In each fork of a pallet truck a push rod swings a roller lever through this pin, with 22 kN in normal work and up to 46 kN for a moment on a step. From the middle of the joint, the rod's eye reaches 46.5 mm each way, with a 16 mm bore and a 5 mm cross hole at 33 mm; the lever's two cheeks lie from 47.5 to 62.5 mm on either side, with lined bushes of 16 mm bore. The fork's inner plates stand 65 mm from the middle, the joint works close to the floor without regular greasing, and the year's need is 600.

The cheeks have the lined bushes, so the pin should stay still in the eye and turn in the cheeks. A 5 mm spring pin through the cross hole at 33 mm fixes it there. That is inside the eye, away from the gap where bending peaks.

Each end carries 23 kN on the step, about 8 mm outside the eye: 184 N m, or some 460 MPa in a 16 mm pin. This calls for 42CrMo4. The pin is turned, cross-drilled, hardened and ground to 15.96 mm, a running fit in the bushes, which see about 50 MPa in normal work.

It is 123 mm long and ends 1 mm inside each cheek's outer face, so it can't rub on the fork's plates. Both ends have 1 mm chamfers to lead it through eye and bushes. Without a head or groove, it goes in from either side.

CAD program (build123d, mm):

```python
"""Rod pin."""

from build123d import *

PLATE_T = 6
FORK_W = 150
FORK_T = 4
SMALL_PIN = 16
PIN_PLAY = 0.04
BUSH_FLANGE = 1.5
SIDE_PLAY = 1
SPRING_PIN = 5
EYE_PIN_X = 33
LINK_GAP = BUSH_FLANGE + SIDE_PLAY
SPINE_X = FORK_W / 2 - FORK_T - PLATE_T / 2
HUB_L = 2 * (SPINE_X - PLATE_T / 2 - LINK_GAP)
LEVER_W = HUB_L
ROD_PIN_L = LEVER_W - 2 * SIDE_PLAY


def contour(*corners):
    """A face through corners (u, v), or (u, v, radius) where they are rounded."""
    with BuildSketch() as face:
        Polygon(*[c[:2] for c in corners], align=None)
        for u, v, radius in (c for c in corners if len(c) > 2):
            fillet(face.vertices().sort_by_distance((u, v, 0))[0], radius)
    return face.sketch


def pad(plane, sketch, start, end, mode=Mode.ADD):
    """Extrudes a sketch on a plane, from one height above it to another."""
    extrude(plane.offset(start) * sketch, end - start, dir=plane.z_dir, mode=mode)


def bosses(plane, places, d, start, end, mode=Mode.ADD):
    with BuildSketch() as circles:
        with Locations(*places):
            Circle(d / 2)
    pad(plane, circles.sketch, start, end, mode)


def bores(plane, places, d, start, end):
    bosses(plane, places, d, start, end, Mode.SUBTRACT)


def turned(*profile):
    """Revolves a profile of (radius, z) about z."""
    revolve(Plane.XZ * contour(*profile), Axis.Z)


XZ = Plane.XZ


def plain_pin(d, length, *groove, cross=()):
    """Both ends alike; groove: corners (radius, z) from the middle out; cross: where spring pins go through it, along y."""
    half = [*groove, (d / 2, length / 2 - 1), (d / 2 - 1, length / 2), (0, length / 2)]
    with BuildPart() as pin:
        turned(*[(r, -z) for r, z in half[::-1]], *half)
        for z in cross:
            bores(XZ, [(0, z)], SPRING_PIN, -d, d)
    return pin.part


result = plain_pin(SMALL_PIN - PIN_PLAY, ROD_PIN_L, cross=[EYE_PIN_X])
```
